- Upper half of the left knee joint of a load-carrying exoskeleton. Two links join it to a lower plate.
- Datum: the tilt hinge's axis, along x (forward); y outward, z up.
- Thigh sleeve: holds a 5 mm pin in two lugs 24.4 mm apart. The opening between them ends 7.5 mm above the axis, and an 8.4 mm deep channel goes on upward. Tilt must stop at 10° each way.
- Link pivots: 10 mm sleeves, 10.03 mm where they are pressed in, with a 12 mm flange. One stands out of the outer face at x −30, z −47; the other out of the inner face at x 8, z −64. Both faces lie 6.7 mm from the mid-plane.
- The lower plate moves inside the mid-plane, except at its front pivot, where it is full width. The knee bends 122°. It must stop 5° past straight, with the two front pivots 25.1 mm apart.
- Load: 1,000 N on that stop in a hard step.
- 100 a year, used in mud.

The two plates have to pass each other, so this one is half-lapped: 6.5 mm thick, and 0.2 mm outside the mid-plane. I mill it from a 7075-T6 block from both sides and drill the barrel in a jig.

The front pivot sits in a boss of the full 13.4 mm. Its radius is 12.56 mm, half of the 25.1 mm between the front pivots, so it meets an equal boss on the lower plate exactly at the stop. The 1,000 N then goes from boss to boss instead of through the links.

Each pivot sleeve is pressed through 5.5 mm of metal, with its flange sunk on the far side, so that the plate takes the link's overhang.

The barrel is 24 mm wide, with a radius of 6.7 mm. A tongue 3.6 mm thick and 14 mm long reaches up into the sleeve's channel and touches its walls at 10°. Two windows take out weight between neck and pivots.

CAD program (FreeCAD, mm):

```python
"""Upper knee left."""

import math
import FreeCAD as App
import Part
from FreeCAD import Vector

X, Y, Z = Vector(1, 0, 0), Vector(0, 1, 0), Vector(0, 0, 1)
KNEE_RANGE = (-5, 122)
RUN = 0.1  # a hole that turns on a dowel is this much over the dowel's nominal size
LEAD_IN = 0.6  # on the diameter
TAPPED_T = 6.5
STUD_D = 10
STUD_FLANGE = 12
STUD_FLANGE_T = 1
BAR_W = 24
BARREL_PIN = 5
UPPER_REAR = (-30, -47)
UPPER_FRONT = (8, -64)
LOWER_REAR = (-37, -71)
LOWER_FRONT = (1, -90)
KNEE_GAP, KNEE_LOBE, BARREL_TONGUE, BARREL_TONGUE_T = 0.4, 10, 14, 3.6
KNEE_HALF = TAPPED_T + KNEE_GAP / 2


def rounded(corners):
    """A polygon of (x, z, radius) corners."""
    points, ends, edges = [Vector(x, 0, z) for x, z, _ in corners], [], []
    for k, (_, _, radius) in enumerate(corners):
        at = points[k]
        back = (points[k - 1] - at).normalize()
        ahead = (points[(k + 1) % len(points)] - at).normalize()
        half = back.getAngle(ahead) / 2
        crown = at + (back + ahead).normalize() * (radius / math.sin(half) - radius)
        reach = radius / math.tan(half)
        ends.append((at + back * reach, crown, at + ahead * reach))
    for k, (start, crown, end) in enumerate(ends):
        edges.append(Part.Arc(start, crown, end).toShape())
        edges.append(Part.LineSegment(end, ends[(k + 1) % len(ends)][0]).toShape())
    return Part.Face(Part.Wire(edges))


def around(circles):
    """The outline that runs anticlockwise round (x, z, radius) circles. A bare number between two is a hollow of that radius."""
    rims = list(circles)
    for k, hollow in enumerate(circles):
        if not isinstance(hollow, tuple):
            before, after = circles[k - 1], circles[(k + 1) % len(circles)]
            rims[k] = (*apex(after[:2], after[2] + hollow, before[:2], before[2] + hollow), -hollow)

    def on_rim(rim, angle):
        return Vector(rim[0] + rim[2] * math.cos(angle), 0, rim[1] + rim[2] * math.sin(angle))

    normals, edges = [], []
    for k, rim in enumerate(rims):
        after = rims[(k + 1) % len(rims)]
        lean = math.acos(round((rim[2] - after[2]) / math.dist(rim[:2], after[:2]), 12))
        normals.append(math.radians(turned_to(rim, after)) - lean)
    for k, rim in enumerate(rims):
        after = rims[(k + 1) % len(rims)]
        start, end = normals[k - 1], normals[k]
        if rim[2]:
            turn = (end - start) % (2 * math.pi)
            if rim[2] < 0:
                turn -= 2 * math.pi
            edges.append(Part.Arc(on_rim(rim, start), on_rim(rim, start + turn / 2), on_rim(rim, end)).toShape())
        if rim[2] >= 0 and after[2] >= 0:
            edges.append(Part.LineSegment(on_rim(rim, end), on_rim(after, end)).toShape())
    return Part.Face(Part.Wire(edges))


def along_y(face, y0, y1):
    """Extrudes a face drawn in x and z."""
    return face.translated(Y * y0).extrude(Y * (y1 - y0))


def hole(at, way, d, depth, sink=0):
    """A hole from a point on a face inward, with a 90 degree countersink of that diameter."""
    tools = [Part.makeCylinder(d / 2, depth, at, way)]
    if sink:
        tools.append(Part.makeCone(sink / 2, d / 2, (sink - d) / 2, at, way))
    return tools


def running_hole(at, way, d, depth):
    return hole(at, way, d + RUN, depth, d + LEAD_IN)


def stud_seat(at, way, depth):
    """From the face on which a knee sleeve's flange is sunk."""
    floor = depth - TAPPED_T + STUD_FLANGE_T
    return hole(at, way, STUD_FLANGE + 1, floor) + hole(at + way * floor, way, STUD_D, depth - floor, STUD_D + LEAD_IN)


def turned_to(a, b):
    return math.degrees(math.atan2(b[1] - a[1], b[0] - a[0]))


def apex(a, to_a, b, to_b):
    """The point at these distances from a and b, to the left of the way from a to b."""
    span = math.dist(a, b)
    angle = math.radians(turned_to(a, b)) + math.acos((to_a**2 + span**2 - to_b**2) / (2 * to_a * span))
    return a[0] + to_a * math.cos(angle), a[1] + to_a * math.sin(angle)


OUTER_LINK, INNER_LINK = math.dist(UPPER_REAR, LOWER_FRONT), math.dist(UPPER_FRONT, LOWER_REAR)


def knee_pins(flexion):
    """The lower rear and front pins, in the upper plate's x and z."""
    span = App.Rotation(Z, -flexion).multVec(Vector(*LOWER_FRONT, 0) - Vector(*LOWER_REAR, 0))
    rear = apex(UPPER_FRONT, INNER_LINK, (UPPER_REAR[0] - span.x, UPPER_REAR[1] - span.y), OUTER_LINK)
    return rear, (rear[0] + span.x, rear[1] + span.y)


KNEE_BOSS = math.dist(UPPER_FRONT, knee_pins(KNEE_RANGE[0])[1]) / 2  # the front bosses meet at full extension


def knee_plate(outline, windows, rear, front, way):
    """A plate from its barrel, at the origin, toward way in z. It is half-lapped to the side -way, but for neck and front boss."""
    half, lap = BAR_W / 2, -way * KNEE_GAP / 2
    plate = along_y(outline, lap, -way * KNEE_HALF).multiFuse([
        Part.makeCylinder(KNEE_BOSS, 2 * KNEE_HALF, Vector(front[0], -KNEE_HALF, front[1]), Y),
        Part.makeBox(BAR_W, 2 * KNEE_HALF, 5, Vector(-half, -KNEE_HALF, min(way * 11, way * 16))),
        Part.makeBox(BAR_W, 8, 11, Vector(-half, -4, min(0, way * 11))),
        Part.makeCylinder(KNEE_HALF, BAR_W, Vector(-half, 0, 0), X),
        Part.makeBox(BAR_W, BARREL_TONGUE_T, BARREL_TONGUE, Vector(-half, -BARREL_TONGUE_T / 2, min(0, -way * BARREL_TONGUE))),  # stops the hinge in the sleeve
    ]).removeSplitter()
    tools = [along_y(rounded(window), -KNEE_HALF, KNEE_HALF) for window in windows]
    tools += running_hole(Vector(-half, 0, 0), X, BARREL_PIN, BAR_W)
    tools += stud_seat(Vector(rear[0], lap, rear[1]), Y * -way, TAPPED_T)
    tools += stud_seat(Vector(front[0], -way * KNEE_HALF, front[1]), Y * way, 2 * KNEE_HALF)
    for tool in tools:
        plate = plate.cut(tool)
    return plate.removeSplitter()


def make_upper_knee_left():
    half = BAR_W / 2
    outline = around([(half, -11, 0), (-half, -11, 0), (-half, -17, 0), 22, (*UPPER_REAR, KNEE_LOBE), 25, (*UPPER_FRONT, KNEE_LOBE + 1), 70, (half, -17, 0)])
    windows = [[(-3, -20, 2), (-9, -51, 2), (-20, -41, 2)], [(2, -21, 2), (8, -21, 2), (7, -48, 2), (-3, -48, 2)]]
    return knee_plate(outline, windows, UPPER_REAR, UPPER_FRONT, -1)


result = make_upper_knee_left()
Part.show(result)
```
